- Upright tail surface of a 29 g toy aeroplane; it carries the rudder's actuator.
- Datum: rear end of its slot's floor. x aft, z up.
- Slot: 2 mm wide, level for 37.6 forward, then rising to z 7.6 at x -62.6. It is 3 to 5 deep.
- Rudder pivot at x 9.8, z 33.2, on a line leaning aft 11°.
- The actuator grips the fin with two jaws 2 mm apart, 4.4 deep and 9.4 long, centred on the pivot. Their root is 3.7 ahead of the pivot line.
- The rudder swings ±25°. Measured along its pivot line, its top edge is 15.4 above the pivot and rises 8.4 over 22.3 aft.
- A centring spring needs a 3 x 3 glue spot on the left face, 5 aft of the pivot line and 26 up it.
- Cheap; 50,000 a year.

Slot and jaws both take 2 mm, and nothing on this part needs a third dimension. So it is die cut from 2 mm expanded polypropylene sheet, one stroke each.

The root follows the slot's floor and its rising front. From there the leading edge sweeps back in one curve to a tip about 73 mm above the slot's floor. The rear edge runs parallel to the pivot line and 3.7 mm ahead of it, so the sheet bottoms squarely in the jaws.

The spring's glue spot lies behind the pivot line and above the rudder, so the fin has to reach back over the rudder. Its lower edge there follows the rudder's top with a gap of 1.1 mm. This overhang is about 17 mm deep where it leaves the fin, and the inner corner has a 2 mm radius so that a knock doesn't start a tear.

The model, in FreeCAD:

```python
"""Fin, drawn flat with its left face on top: x aft, y for the brief's z.

The brief's datum, the rear end of the slot's floor, is at x 237.6, y -0.6 here.
"""

import math
import FreeCAD as App
import Part
from FreeCAD import Vector

FIN_T = 2
FIN_EDGE = [(175, 10.4), (186.4, 14.6), (199, 20.8), (211, 29.8), (219.5, 38.2), (227.6, 47), (235.7, 56.4), (244.3, 63.6), (253.5, 68), (263, 70.6), (275.6, 73)]
FIN_ROOT = [(175, 7), (200, -0.6), (237.6, -0.6)]  # in the slot
RUDDER_AT, RUDDER_LEAN = (247.4, 0, 32.6), 11
RUDDER_CHORD = 22.3
RUDDER_HIGH = 15.4
RUDDER_SKEW = 8.4
RUDDER_GAP = 1.1
CUP_BACK = -3.7
RUDDER = App.Placement(Vector(*RUDDER_AT), App.Rotation(Vector(0, 1, 0), RUDDER_LEAN))
CORNER_R = 2


def rounded_tip(curve, tip, overhang):
    """The fin's edge, cut short, and the arc that leads from it into the line down to the overhang."""
    up = Vector(0, 0, 1)
    line_in = (overhang - tip).cross(up).normalize()
    low, high = curve.FirstParameter, curve.LastParameter
    for _ in range(60):
        t = (low + high) / 2
        start, along = curve.getD1(t)
        curve_in = along.cross(up).normalize()
        center = start + curve_in * CORNER_R
        if (center - tip).dot(line_in) > CORNER_R:
            low = t
        else:
            high = t
    middle = center - (curve_in + line_in).normalize() * CORNER_R
    end = center - line_in * CORNER_R
    return curve.toShape(curve.FirstParameter, t), Part.Arc(start, middle, end).toShape(), end


def make_fin():
    def on_hinge(u, w):
        p = RUDDER.multVec(Vector(u, 0, w))
        return Vector(p.x, p.z, 0)

    high, slope = RUDDER_HIGH + RUDDER_GAP, RUDDER_SKEW / RUDDER_CHORD
    corner, overhang = on_hinge(CUP_BACK, high + CUP_BACK * slope), on_hinge(RUDDER_CHORD - 0.4, high + RUDDER_SKEW)
    floor = FIN_ROOT[-1][1]
    heel = Vector(corner.x - (corner.y - floor) * math.tan(math.radians(RUDDER_LEAN)), floor, 0)

    edge_points = [Vector(x, y, 0) for x, y in FIN_EDGE]
    curve = Part.BSplineCurve()
    curve.interpolate(edge_points)
    edge, arc, arc_end = rounded_tip(curve, edge_points[-1], overhang)
    root = [Vector(x, y, 0) for x, y in FIN_ROOT[-2::-1]]
    lines = Part.makePolygon([arc_end, overhang, corner, heel, *root, edge_points[0]])
    outline = Part.Face(Part.Wire([edge, arc, *lines.Edges]))

    solid = outline.extrude(Vector(0, 0, FIN_T))
    corner_middle = corner + Vector(0, 0, FIN_T / 2)
    return solid.makeFillet(CORNER_R, [e for e in solid.Edges if e.CenterOfMass.distanceToPoint(corner_middle) < 0.1])


fin = make_fin()

result = fin
Part.show(result)
```
